Between the two rear posts of a wafer dryer's frame, which are 25 mm square stainless tubes 368 mm apart, a level member must hold a drain pipe and two cable carriers on its front face. From the left post, seen from the front, a single M5 screw for the first carrier lies at 80 mm, the two M5 screws of the clip round the 42.2 mm pipe at 220 and 288 mm, and a single M5 screw for the second carrier at 318 mm. Everything it holds weighs less than 100 N with the pipe full; the air inside the dryer's cabinet reaches 45 °C, water may drip on it, and the yearly need is 300.

One straight tube takes all three loads, so the pipe and both cable carriers need no brackets of their own. It is 25 × 3 mm square tube in 304 stainless steel, sawn to 368 mm to fit between the posts and welded flush with them.

Strength doesn't decide the section. With the whole 100 N at mid-span, 100 × 368 / 4 = 9,200 N mm over about 1,650 mm³ is under 6 MPa. The width follows the posts, and the 3 mm wall gives rivet nuts a firm seat.

Four 7 mm holes for M5 rivet nuts go through the front wall only, at 80, 220, 288 and 318 mm. They also let hot air out while the welds close both ends, so the tube needs no separate vent hole.

The part in CadQuery (millimetres):

```python
"""Stack bearer. z runs from the left post to the right one; the holes listed as rear are in the +y wall, which faces the dryer's front."""

import cadquery as cq

WIDTH = 438
SKIN_T = 10
TUBE, TUBE_WALL = 25, 3
RIVET_NUT_D = 7
POST_X = WIDTH / 2 - SKIN_T - TUBE / 2
SPAN = 2 * POST_X - TUBE
AXIS_X = 5
BOX_AT = (35, 380)
BOX_OUTLET = (30, 34)
STACK_X = AXIS_X + BOX_AT[0] + BOX_OUTLET[0]
STRAP_PITCH = 68
DUCT_X = -104
SPINE_X = 134

length = SPAN
rear = [SPAN / 2 + x for x in (DUCT_X, STACK_X - STRAP_PITCH / 2, STACK_X + STRAP_PITCH / 2, SPINE_X)]

tube = (
    cq.Workplane("XY")
    .rect(TUBE, TUBE)
    .extrude(length)
    .edges("|Z")
    .fillet(TUBE_WALL)
    .faces(">Z")
    .workplane()
    .rect(TUBE - 2 * TUBE_WALL, TUBE - 2 * TUBE_WALL)
    .cutThruAll()
)

rivet_nut_holes = (
    cq.Workplane("XZ", origin=(0, TUBE / 2, 0))
    .pushPoints([(0, z) for z in rear])
    .circle(RIVET_NUT_D / 2)
    .extrude(TUBE_WALL)
)

result = tube.cut(rivet_nut_holes)
```
